This lid closes a drone's tilting camera and receives the drive that turns it through 90°. In mm from the tilt axis at the middle of the camera's width, it joins the housing at x 5, where the housing's bore has a 6.2 radius, and turns in a 5.3 saddle between x 10.75 and 12.15; a pinion of 20 teeth, module 0.5, runs between x 5 and 7.3, centred 12 behind the axis and 5 above it, and delivers at most 28 N mm at the camera. The lens looks forward at x 5, level with the axis, so half of its opening is in the lid; the camera's face, glued on 9.5 ahead of the axis, enters that opening with a spigot 6 across and 1.1 long. The lid also holds one end of a sensor board 17.6 wide, 8.8 high and 1 thick, lying 3.2 to 4.2 ahead of the axis, and the camera's lead must leave along the axis with its 3 x 0.7 plug already on; 60,000 a year are needed.

The pinion's place gives a centre distance of √(12² + 5²) = 13, so the mating wheel has 32 teeth at module 0.5. Only a sector is needed: 13 teeth cover 146°, enough for the 90° tilt. It is moulded in one with the lid, which saves a joint that could slip. At 28 N mm the teeth carry 28 / 8 = 3.5 N, light enough for ABS. They are 2.3 wide, like the pinion, and thinned by 0.03 for play.

The lid is a shallow cup, 5.3 deep, with 1.1 walls. Its round back has a 7.3 radius, close to the teeth's root. Its front has half of the lens's opening, 6.2 across, which leaves the spigot 0.1 a side.

Three tongues reach 1.5 into the housing. Before the two are glued, they centre the lid in height and keep it from slipping back. A pocket with 0.03 a side takes the end of the board, which keeps the lid from slipping forward.

The trunnion is 5.2 across and bored 3.3, so that the lead passes through it with its plug.

The model, in CadQuery:

```python
"""Camera lid."""

from math import acos, atan2, cos, degrees, pi, radians, sin, tan
import cadquery as cq

FIT_DRAFT = 0.6
TRUNNION_D = 5.2
TRUNNION_BORE = 3.3
TRUNNION_X = 12.6
CAMERA_W, CAMERA_H, CAMERA_FRONT, CAMERA_R, CAMERA_WALL = 20.6, 14.6, 9.5, 3, 1.1
LENS_X = 5
LENS_D = 7
SENSOR_Y, SENSOR_BOARD, SENSOR_GAP = -3.2, (17.6, 1, 8.8), 0.03  # the gap is a side, for glue
MODULE = 0.5
SECTOR_TEETH = 32
GEAR_W = 2.3
BACKLASH = 0.06
MESH_ANGLE = degrees(atan2(5, 12))


def slope(angle):
    return tan(radians(angle))


def rib(width, y0, y1, root, tip, draft=FIT_DRAFT):
    """A rib along x with this width and these edges at its tip, that grows by the draft toward its root."""
    high, more = root - tip, 2 * (root - tip) * slope(draft)
    stand = cq.Plane(origin=(root, (y0 + y1) / 2, 0), xDir=(0, 1, 0), normal=(-1, 0, 0))
    return cq.Workplane(stand).rect(y1 - y0 + more, width + more).extrude(high, taper=draft)


def gear_tooth(teeth):
    """Involute tooth, 20 degrees, of a wheel with that many."""
    pitch_r = MODULE * teeth / 2
    base_r, involute = pitch_r * cos(radians(20)), lambda a: tan(a) - a
    radii = [base_r + (pitch_r + MODULE - base_r) * k / 3 for k in range(4)]
    halves = [((pi * MODULE - BACKLASH) / 2) / (2 * pitch_r) + involute(radians(20)) - involute(acos(base_r / r)) for r in radii]
    flank = [(r * cos(a), r * sin(a)) for r, a in zip(radii, halves)]
    other, root = [(x, -y) for x, y in flank], pitch_r - 2 * MODULE
    return (
        cq.Workplane("YZ", origin=(LENS_X, 0, 0))
        .moveTo(*flank[0])
        .spline(flank[1:], includeCurrent=True)
        .lineTo(*other[-1])
        .spline(other[-2::-1], includeCurrent=True)
        .lineTo(root, other[0][1])
        .lineTo(root, flank[0][1])
        .close()
        .extrude(GEAR_W)
    )


def camera_form(inset):
    """The part of the camera's housing on one side of its seam, which runs through the lens."""
    r, front = CAMERA_H / 2 - inset, CAMERA_FRONT - inset
    return (
        cq.Workplane("YZ", origin=(LENS_X, 0, 0))
        .moveTo(0, -r)
        .threePointArc((r, 0), (0, r))
        .lineTo(-front, r)
        .lineTo(-front, -r)
        .close()
        .extrude(CAMERA_W / 2 - inset - LENS_X, taper=FIT_DRAFT)
        .faces(">X")
        .edges("not <Y")
        .fillet(CAMERA_R - inset)
    )


def along_x(root, tip, d):
    return cq.Workplane("YZ", origin=(root, 0, 0)).circle(d / 2).extrude(tip - root)


def lens_opening():
    return cq.Workplane("XZ", origin=(LENS_X, 2 - CAMERA_FRONT, 0)).circle(LENS_D / 2 - 0.4).extrude(3)


def camera_half():
    """Shell and lens opening."""
    wall_x, (wide, thick, high), middle = CAMERA_W / 2 - CAMERA_WALL, SENSOR_BOARD, SENSOR_Y - SENSOR_BOARD[1] / 2
    mouth = wide / 2 - 1.35
    holder = (
        cq.Workplane("YZ", origin=(mouth, middle, 0))
        .rect(2 * 1.7, CAMERA_H)
        .extrude(wall_x + 0.3 - mouth)
        .intersect(camera_form(CAMERA_WALL / 2))
    )
    slot_y, slot_z = thick + 2 * SENSOR_GAP, high + 2 * SENSOR_GAP
    slot = (
        cq.Workplane("YZ", origin=(mouth, middle, 0))
        .rect(slot_y, slot_z)
        .extrude(wide / 2 + SENSOR_GAP - mouth)
    )
    rim = cq.selectors.BoxSelector(
        (mouth - 0.01, middle - slot_y / 2 - 0.1, -slot_z / 2 - 0.1),
        (mouth + 0.01, middle + slot_y / 2 + 0.1, slot_z / 2 + 0.1),
        boundingbox=True,
    )
    return (
        camera_form(0)
        .cut(camera_form(CAMERA_WALL))
        .union(along_x(wall_x, TRUNNION_X, TRUNNION_D))
        .cut(along_x(8, 14, TRUNNION_BORE))
        .cut(lens_opening())
        .union(holder)
        .cut(slot)
        .edges(rim)
        .chamfer(0.2)
    )


lid = camera_half()

# toothed sector
tooth = gear_tooth(SECTOR_TEETH)
for k in range(-10, 3):
    lid = lid.union(tooth.rotate((0, 0, 0), (1, 0, 0), MESH_ANGLE + k * 360 / SECTOR_TEETH))

inside = CAMERA_H / 2 - CAMERA_WALL  # three tongues that locate it in the housing
end = CAMERA_W / 2 - CAMERA_WALL
tongue = [
    rib(2.2, inside - 1.35, inside - 0.15, end + 0.1, LENS_X - 1.5),
    rib(2, inside - 0.6, inside + 0.3, end - 0.6, LENS_X),
]
for solid in tongue:
    for angle in (-80, 0, 80):
        lid = lid.union(solid.rotate((0, 0, 0), (1, 0, 0), angle))

result = lid
```
